- A heated chamber in a CO2 incubator is wrapped in ceramic fibre board. This part carries the boards and keeps them apart from the water supply and wires below.
- Datum: housing's front face (y) and bench (z), mm.
- Boards rest at z = 151.5. They are up to 736 wide.
- It spans between steel side walls 738 apart. The front frame is 1.5 mm sheet; its flanges cover these walls from y = 0 to 30, and the rear panel stands at y = 624.
- Below, the water bay's roof is at z = 133; it stays at least 100 mm away from both walls. Nothing limits the depth right beside the walls.
- Load: 0.125 m³ of board at 300 kg/m³, so 37 kg. Of this, 21 kg stand within 57 mm of the walls and 9 kg on the rear 50 mm.
- Drips and loose fibres must not pass.
- Yearly number: 1,500.

The deck is a shelf for 37 kg of board and a barrier between fibres and water. I fold it from 1 mm DC01, laser cut, spot welded into the housing and powder coated with it. It has no holes, so nothing passes through the sheet. Its laps aren't tight between the spot welds, so after coating a bead of silicone closes the seams along all four edges. At the front and sides the bead is wiped flush, so that the boards lie flat; at the rear it goes on the sheet's edge just before the rear panel is put in.

Most of the load never reaches the middle. The side boards and the upper board that they carry come down beside the walls, and the rear board stands on edge across the width. Only the lower board, about 7 kg, lies on the open span, and it is a stiff slab itself.

Both side edges turn down by 20 mm and give the laps for the spot welds. Turned up, they would leave 736 mm between them, with no play for the widest board and with bend radii under its edges.

The turned-down edges start 30 mm behind the front face, so they lie on the same walls as the frame's flanges without overlapping them. If the flat sheet started there too, loose fibres and drips would fall through the 28.5 mm between it and the front frame. So it runs on to y = 2, which leaves a seam of 0.5 mm for the silicone. There it is 734 mm wide, to pass between the flanges, which stand 735 mm apart, and its front corners are rounded to clear the frame's bends. It ends at the rear panel.

The part in CadQuery (millimetres):

```python
"""Deck. Keeps the insulation off the water and wires below"""

import cadquery as cq

WIDTH = 740
THIN = 1
FLANGE = 30
HALF = WIDTH / 2
INNER = HALF - THIN
ROOM_H = 750
ROOM_D = 575
ROOM_Z = 584
RIM_Y = -4
BACK_Y = RIM_Y + ROOM_D + THIN
FOIL = 1.5
SLAB = 55
MAT = 25
DECK_Z = ROOM_Z - ROOM_H / 2 - THIN - FOIL - SLAB
STUD_Y = BACK_Y + 2
WALL_Y = STUD_Y + 2 * MAT
DEEP = 20
NOSE_Y = 2  # the front frame's sheet ends at 1.5
NOSE_R = 2  # clears the bends in the frame's corners


def block(width, height, radius):
    """A block from the flange to the wall, with its long top edges rounded."""
    return (
        cq.Workplane("XY", origin=(0, FLANGE, DECK_Z - DEEP))
        .box(width, WALL_Y - FLANGE, height, centered=(True, False, False))
        .edges("|Y and >Z")
        .fillet(radius)
    )


# the flat between the bends runs on to the front frame, inside its flanges; silicone closes the seams
nose = (
    cq.Workplane("XY", origin=(0, NOSE_Y, DECK_Z - THIN))
    .box(2 * (INNER - 2 * THIN), FLANGE - NOSE_Y, THIN, centered=(True, False, False))
    .edges("|Z and <Y")
    .fillet(NOSE_R)
)

# a sheet bent down at both sides; inside radius THIN
folded = block(2 * INNER, DEEP, 2 * THIN).cut(block(2 * (INNER - THIN), DEEP - THIN, THIN))
result = folded.union(nose)
```
